- Gives the shoulder seal of a robot arm a track to run on; the aluminium link that turns in the seal is too soft for it.
- Seal: lip seal for a 95 mm shaft, its free lip 94.4 mm in diameter.
- Datum: the link's inner face. The lip touches between 2.7 and 3.5 mm from it.
- A collar stands 5 mm proud of that face. It is bored to 85 mm for the reducer, and its outside can be turned to suit this part.
- Motion: swings through 195° at up to 180°/s, two shifts a day.
- Grease on one side, workshop dust and oil mist on the other.
- At assembly the link is pushed into the seal, which is already in place.
- 200 a year.

Grit caught under a rubber lip cuts a groove in aluminium, so the track is a separate ring of C45, turned, hardened and ground to 95 mm.

The wall is shared with the collar. With 2 mm in the ring its bore is 91 mm, and the collar, turned to 90.95 for a film of retaining compound, keeps (90.95 − 85) / 2 = 3 mm round the reducer's bore. A thicker ring would take that from the collar.

The ring is 5 mm long, as the collar is. Chamfers of 0.5 mm leave a ground track from 0.5 to 4.5 mm, and the lip runs at 2.7 to 3.5, inside it.

The outer chamfer also leads the seal on. It starts at 94 mm, below the lip's free 94.4, so the lip rides up without folding. Both ends are alike, so the ring can't be fitted the wrong way round.

CAD program (build123d, mm):

```python
"""J2 wear ring."""

from build123d import *

LEAD = 0.5  # lead-in chamfer
DRIVE_IN = 121.5
COLLAR_X = 116.5
J2_COLLAR = 95
J3_COLLAR = 80
WEAR_WALL = 2


def corners(profile):
    """The (r, z) corners of a turned section given as (diameter, z) or (diameter, z, chamfer)."""
    plain, out = [Vector(p[0] / 2, p[1]) for p in profile], []
    for k, p in enumerate(plain):
        sides = (plain[k - 1], plain[(k + 1) % len(plain)]) if len(profile[k]) > 2 else ()
        out += [p + (q - p).normalized() * profile[k][2] for q in sides] or [p]
    return [(p.X, p.Y) for p in out]


def section(profile):
    with BuildSketch(Plane.XZ, mode=Mode.PRIVATE) as sketch:
        Polygon(*anticlockwise(corners(profile)), align=None)
    return sketch.sketch


def anticlockwise(points):
    area = sum(a[0] * b[1] - b[0] * a[1] for a, b in zip(points, [*points[1:], points[0]]))
    return list(points) if area > 0 else list(points)[::-1]


def wear_ring_profile(collar, length):
    return [(collar - 2 * WEAR_WALL, 0, 0.3), (collar, 0, LEAD), (collar, length, LEAD), (collar - 2 * WEAR_WALL, length, 0.3)]


J2_WEAR_RING, J3_WEAR_RING = (wear_ring_profile(collar, DRIVE_IN - COLLAR_X) for collar in (J2_COLLAR, J3_COLLAR))
profile = J2_WEAR_RING

with BuildPart(mode=Mode.PRIVATE) as piece:
    revolve(section(profile), Axis.Z)

result = piece.part
```
